Two battery packs slide into an open-backed cage in a mobile robot. This piece shuts the cage and presses the packs forward through a foam pad.

- Datum: the middle of the cage's opening, in the plane of its two rear-facing ears. The ears reach from 71.75 to 91.75 mm on each side and are 36 mm high, each with an M4 thread 82.75 mm from the middle.
- The foam, 124 × 30 mm and 5 mm thick when free, is glued to the piece. It is squeezed to 3.5 mm.
- The packs weigh 2.4 kg each. With the robot laid on its back they rest on this piece with 47 N.
- Battery leads leave 40 mm above the middle and must stay free.
- Other leads pass 5 mm behind the ears' plane; only screw heads may reach farther.
- It comes off with hand tools at each battery change. Twenty a year.

A flat bar across both ears does the job. I cut it by laser from 4 mm 5052-H32 aluminium and powder-coat it; there is nothing to fold.

It is 183.5 mm long, to the ears' outer ends, and 36 mm high like them. That backs the whole foam and stays well below the battery leads.

Stiffness sets the thickness, because the foam is squeezed by only 1.5 mm. With 47 N in the middle of the 165.5 mm between screws, the bar bows 0.33 mm at most. At 2 mm thick it would bow eight times as far, 2.6 mm, and the packs could shift. A 4 mm bar also stays inside the 5 mm before the leads.

Two 4.5 mm holes take M4 screws from behind, so two screws free both packs. The corners are rounded to 3 mm for the hands that handle it.

CAD program (CadQuery, mm):

```python
"""Battery strap."""

import cadquery as cq

FRAME = 2
SLAB = 4
CLEAR = {2: 2.4, 2.5: 2.9, 3: 3.4, 4: 4.5, 5: 5.5, 6: 6.5, 8: 8.5, 12: 12.3, 16: 16.3, 20: 20.5}
BATTERY = (166, 67, 92)
LINER = (136, 64, 2)
PACK_PLAY = 0.5
CAGE_EAR = 20
STRAP_HIGH = 36

PACK_Y = (BATTERY[1] + PACK_PLAY) / 2
CAGE_HALF = PACK_Y + BATTERY[1] / 2 + PACK_PLAY + LINER[2] + FRAME
PACK_SEAM = [(s * (CAGE_HALF + 11), 0) for s in (-1, 1)]  # from behind, into ears that stand outside the cage

strap = (
    cq.Workplane("XY")
    .rect(2 * (CAGE_HALF + CAGE_EAR), STRAP_HIGH)
    .extrude(SLAB)
    .edges("|Z")
    .fillet(3)
    .faces(">Z")
    .workplane(origin=(0, 0, SLAB))
    .pushPoints(PACK_SEAM)
    .hole(CLEAR[4])
)

result = strap
```
